On top of a camera mast sits one piece that steadies the lift screw's upper end and stops the slide. Sizes are from the column's middle, x along its long side.

- Column end: 120 × 40 mm, with M8 threads at x −40, 0 and 40. Its corners are solid and can be drilled.
- Lift screw at (115, −54), 450 rpm. Its 8 mm end floats in a 608 bearing, 22 across and 7 wide, which starts 1 mm above the column's end.
- At the top of its travel the slide pushes up with 700 N at (81, −69).
- Three cables of 4, 6 and 8 mm leave the column round (20, 0).
- Brackets on top: M4 at (70, −22), (100, −22), (−50, −12) and (−20, −12). Cable saddles: M5 at (−20, 13.5) and (48, 13.5).
- The screw must stay parallel to the column after refitting.
- Ten a year.

The plate covers the column's end and sends a wing out to the screw. It is milled from 6061-T6, 12 mm thick.

The slide's 700 N acts 62 mm from the neck between column and wing. That neck is about 23 mm wide after the dowel hole, so the stress is 700 × 62 / (23 × 12²/6) = 79 MPa, well below the alloy's yield.

- The bearing seat is 21.98 mm, 8 mm deep from below, so the bearing is pressed in and rests on a shoulder. A 16 mm hole above lets the screw's end run free.
- Two dowels at opposite corners bring the plate back to the same place. The three M8 screws only clamp, and are countersunk so that the top stays flat for the brackets.
- An 18 × 32 mm window lets the cables out.
- The brackets' screws go into threads in the plate itself.

The model, in CadQuery:

```python
"""Top plate."""

import cadquery as cq

TOP_CLIPS = [(-20, 13.5), (48, 13.5)]
PRESS = 0.02  # off the diameter of a bore that grips a bearing or a dowel
DOWEL_D = 4
DOWEL_SEAT = DOWEL_D - PRESS
COLUMN_SIZE = 40
COLUMN_BORES = [(k * COLUMN_SIZE, 0) for k in (-1, 0, 1)]
COLUMN_BACK, COLUMN_SIDE = 1.5 * COLUMN_SIZE, COLUMN_SIZE / 2
DUCT_X, DUCT = 20, (18, 32)  # window over the hollow of the column that the three cables leave
TOP_DOWELS = [(-55, 15), (55, -15)]
LIFT_AT = (115, -54)
TOP_PLATE_T = 12
TOP_SEAT = 22 - PRESS
CHAIN_PLATE_SCREWS, GUARD_SCREWS = [(70, -22), (100, -22)], [(-50, -12), (-20, -12)]
CLEARANCE = {3: 3.4, 4: 4.5, 5: 5.5, 6: 6.6, 8: 9}


def outline(*corners):
    """A polygon of (x, y) or (x, y, corner radius)."""
    points = [c[:2] for c in corners]
    sketch = cq.Sketch().polygon(points + points[:1])
    for x, y, radius in (c for c in corners if len(c) == 3):
        sketch = sketch.reset().vertices(cq.selectors.NearestToPointSelector((x, y, 0))).fillet(radius)
    return sketch.reset()


x, y = LIFT_AT
plate = (
    cq.Workplane("XY")
    .placeSketch(
        outline((-COLUMN_BACK, -COLUMN_SIDE, 2), (40, -COLUMN_SIDE, 10), (66, y - 22, 10), (x + 20, y - 22, 10), (x + 20, -28, 10), (x, -10, 10),
                (COLUMN_BACK, -10, 8), (COLUMN_BACK, COLUMN_SIDE, 2), (-COLUMN_BACK, COLUMN_SIDE, 2))
    )
    .extrude(TOP_PLATE_T)
)
plate = (
    plate.faces(">Z").workplane(origin=(0, 0, TOP_PLATE_T))
    .pushPoints(TOP_DOWELS).hole(DOWEL_SEAT)
    .pushPoints(COLUMN_BORES).cskHole(CLEARANCE[8], 2 * 1.12 * 8, 90)  # ISO 10642 screws
)
plate = (
    plate.faces("<Z").workplane(origin=(x, y, 0))
    .cskHole(TOP_SEAT, TOP_SEAT + 1, 90, depth=8)  # bearing 608, pressed; the screw's end floats in it
)
plate = (
    plate.faces(">Z").workplane(origin=(0, 0, TOP_PLATE_T))
    .pushPoints([LIFT_AT]).hole(16)
    .pushPoints(CHAIN_PLATE_SCREWS + GUARD_SCREWS).hole(4)
    .pushPoints(TOP_CLIPS).hole(5)
)
duct = cq.Workplane("XY").center(DUCT_X, 0).rect(*DUCT).extrude(TOP_PLATE_T).edges("|Z").fillet(7)

result = plate.cut(duct)
```
